- Sends about 1 litre of deionised water a minute, at up to 3 bar, onto the leading edge of a dicing blade.
- Datum: the blade's centre. The blade is 55.56 across and very thin; the jet must lie in its plane.
- Guard: an upright 4.2 mm hole, 42 to the right, brings the water down and ends 5 below the datum. Nearer than 28 its back wall reaches 17 below, but stays 4 behind the blade's plane; in that plane the guard is open for the blade.
- Wafer chuck: passes 27.8 below the datum at full depth. Keep at least 3 above it.
- Slurry all round, no other load.
- 100 a year.

The water has to turn from straight down to almost level in little height: between the hole's end at 5 mm and the chuck at 27.8. A bent tube does that in one piece.

I take stainless tube, 4 mm outside with a 0.5 mm wall. It is bonded into the guard's hole over 15 mm. The 3 mm bore carries 1 litre a minute at 2.4 m/s.

The bend's radius is 8 mm, twice the tube's diameter, so the wall doesn't kink. The outlet leg is 18 mm to the corner and dips 15 degrees. It clears the lower edge of the guard's back wall by about 3 mm. The mouth ends 4.7 mm above the chuck, and the jet meets the blade's rim 11 mm further on, just ahead of the cut.

The model, in build123d:

```python
"""Shower nozzle. It aims at the blade's leading edge.

The origin is on the axis of the guard's hole, level with the blade's centre, which lies at y = -42.
"""

import math
from build123d import *

NOZZLE_D = 4
NOZZLE_WALL = 0.5
NOZZLE_BEND = 8
NOZZLE_TOP = 10
SHOWER_Z = -16.5
SHOWER_LEG = 18
SHOWER_DIP = 15


def nozzle_tube(corner, end):
    path = Wire.make_polygon([(0, 0, NOZZLE_TOP), corner, end], close=False)
    path = path.fillet_2d(NOZZLE_BEND, path.vertices().sort_by_distance(corner)[:1])
    section = Face(Wire.make_circle(NOZZLE_D / 2), [Wire.make_circle(NOZZLE_D / 2 - NOZZLE_WALL)])
    sweep(Pos(0, 0, NOZZLE_TOP) * section, path)


dip = math.radians(SHOWER_DIP)
with BuildPart() as nozzle:
    nozzle_tube((0, 0, SHOWER_Z), (0, -SHOWER_LEG * math.cos(dip), SHOWER_Z - SHOWER_LEG * math.sin(dip)))

result = nozzle.part
```
